This is the main frame of a walk-behind floor scrubber. It joins tank, batteries, drive axle and castors. Datum: the floor under the axle; x rearward, y right, z up, in mm.

- Tank: flat seat at z 245; M8 inserts at (-110, ±120) and (305, ±56), which wander by 0.8% of their spacing.
- Axle unit: ears outside y ±150, M8 at x ±42, z 136; 40 mm axle tube at z 100.
- Castor plate: top at z 108, under the sides from x 209 to 312; its wheels touch the floor as far back as x 298.
- Battery tie bolts: M8 threads at x 52 and 252, y 0.
- Exhaust pipe, 50 mm outside and 46 inside, stands at (355, 75).
- Two 10 mm pivot pins with 16 mm clips enter from the left at x -85, z 140 and 208.
- Water fittings, M5, z 208: right side x -78 and -46; left side x 320 and 352.
- Load 200 kg; wet floors; 400 a year.

Everything bolts to a top face or two side faces, so one inverted channel does it: 4 mm S235, laser-cut with two bends, 300 mm wide and 510 long. Its sides stand on the castor plate.

Stress doesn't decide the sheet. With 2,000 N midway between axle and castor wheels, 298 mm apart, the moment is 149 N m. At the side windows that puts 1.3 kN into two 32 × 4 mm lower strips, about 5 MPa, and bending by shear adds only a few more.

The tank's bolts get 13 × 9 mm slots that point at the middle of the four. The furthest insert, 240 mm out, can move 1.9 mm, and the slots give 2.5. The sides are notched to z 124, 4 mm over the axle tube. Holes of 18 mm on the left pass the pins with their clips. The exhaust hole is 44 mm, so the pipe stands on its rim. S235 is bare steel and rusts on wet floors, so the whole frame, edges included, needs a coat of paint after welding.

The model, in CadQuery:

```python
"""Chassis. An inverted channel that carries the tank."""

import math
import cadquery as cq

SIDES = (-1, 1)
CLEARANCE = {3: 3.4, 4: 4.5, 5: 5.5, 6: 6.6, 8: 9}
FLOOR_Z = 245
WELL_X = -32
BATTERY_X = WELL_X + 184
TIE_PITCH = 200
FAN_Y = 75
EXHAUST_X = 355
DOWNPIPE_D = 50
TANK_SCATTER = 0.008
SLOT_WIDTH = {4: 4.8, 5: 5.8, 6: 7, 8: 9}
CHASSIS_T, CHASSIS_HALF, CHASSIS_X = 4, 150, (-125, 385)
CASTOR_H = 100
BEAM_T = 8
AXLE_BOLT_X, AXLE_BOLT_Z = 42, 136
ARM_X = -85
ARM_Z = (140, 208)

WATER_Z = 196
STRAINER_X, VALVE_X = 336, -62
TANK_BOLTS = [(x, s * y) for x, y in ((-110, 120), (305, 56)) for s in SIDES]
AXLE_BOLTS = [(s * AXLE_BOLT_X, AXLE_BOLT_Z) for s in SIDES]
STRAINER_SCREWS, VALVE_SCREWS = ([(x + a * 16, WATER_Z + 12) for a in SIDES] for x in (STRAINER_X, VALVE_X))
TIE_NUTS = [(BATTERY_X + s * TIE_PITCH / 2, 0) for s in SIDES]
WELD_NUT_HOLE = 10.5


def channel(half, top, radius):
    """A block as long as the chassis, from its foot up to top, with rounded upper edges."""
    return (
        cq.Workplane("XY", origin=(front, 0, foot))
        .box(rear - front, 2 * half, top - foot, centered=(False, True, False))
        .edges("|X and >Z")
        .fillet(radius)
    )


def slots(body, places, thread, depth):
    """Slots in the floor, for screws into a tank: they point at the centre of the places, and the furthest sets their length."""
    cx, cy = (sum(values) / len(places) for values in zip(*places))
    travel = 2 * TANK_SCATTER * max(math.hypot(cx - x, cy - y) for x, y in places)
    length = math.ceil(2 * (SLOT_WIDTH[thread] + travel)) / 2
    for x, y in places:
        angle = math.degrees(math.atan2(cy - y, cx - x))
        body = body.cut(
            cq.Workplane("XY", origin=(x, y, FLOOR_Z))
            .slot2D(length, SLOT_WIDTH[thread], angle)
            .extrude(-depth)
        )
    return body


(front, rear), foot = CHASSIS_X, CASTOR_H + BEAM_T
section = channel(CHASSIS_HALF, FLOOR_Z, 2 * CHASSIS_T).cut(
    channel(CHASSIS_HALF - CHASSIS_T, FLOOR_Z - CHASSIS_T, CHASSIS_T)
)
side = (
    cq.Workplane("XZ")
    .polyline([(front, 250), (front, 128), (-90, foot), (-24, foot), (-21, 124), (21, 124), (24, foot), (322, foot), (rear, 172), (rear, 250)])
    .close()
    .extrude(300, both=True)
)
# the outer corners of the axle notch are tighter than the rest
side = (
    side.edges("|Y")
    .filter(lambda e: e.Center().z < 249 and abs(abs(e.Center().x) - 24) > 1)
    .fillet(12)
)
side = (
    side.edges("|Y")
    .filter(lambda e: abs(e.Center().z - foot) < 0.1 and abs(abs(e.Center().x) - 24) < 0.1)
    .fillet(4)
)
window = (
    cq.Workplane("XZ")
    .center((135 + 290) / 2, (140 + 200) / 2)
    .rect(290 - 135, 200 - 140)
    .extrude(300, both=True)
    .edges("|Y")
    .fillet(14)
)

floor = cq.Workplane("XY", origin=(0, 0, FLOOR_Z))
left = cq.Workplane("XZ", origin=(0, -CHASSIS_HALF, 0))
right = cq.Workplane("XZ", origin=(0, CHASSIS_HALF, 0))

part = (
    section.intersect(side)
    .cut(floor.pushPoints([(EXHAUST_X, FAN_Y)]).circle((DOWNPIPE_D - 6) / 2).extrude(-CHASSIS_T))
    .cut(floor.pushPoints(TIE_NUTS).circle(WELD_NUT_HOLE / 2).extrude(-CHASSIS_T))
    .cut(window)
)
part = slots(part, TANK_BOLTS, 8, CHASSIS_T)
part = (
    part.cut(left.pushPoints(AXLE_BOLTS).circle(CLEARANCE[8] / 2).extrude(-CHASSIS_T))
    .cut(right.pushPoints(AXLE_BOLTS).circle(CLEARANCE[8] / 2).extrude(CHASSIS_T))
    .cut(left.pushPoints(STRAINER_SCREWS).circle(CLEARANCE[5] / 2).extrude(-CHASSIS_T))
    .cut(right.pushPoints(VALVE_SCREWS).circle(CLEARANCE[5] / 2).extrude(CHASSIS_T))
    .cut(left.pushPoints([(ARM_X, z) for z in ARM_Z]).circle(18 / 2).extrude(-CHASSIS_T))  # the arms' pins go in here
)

result = part
```
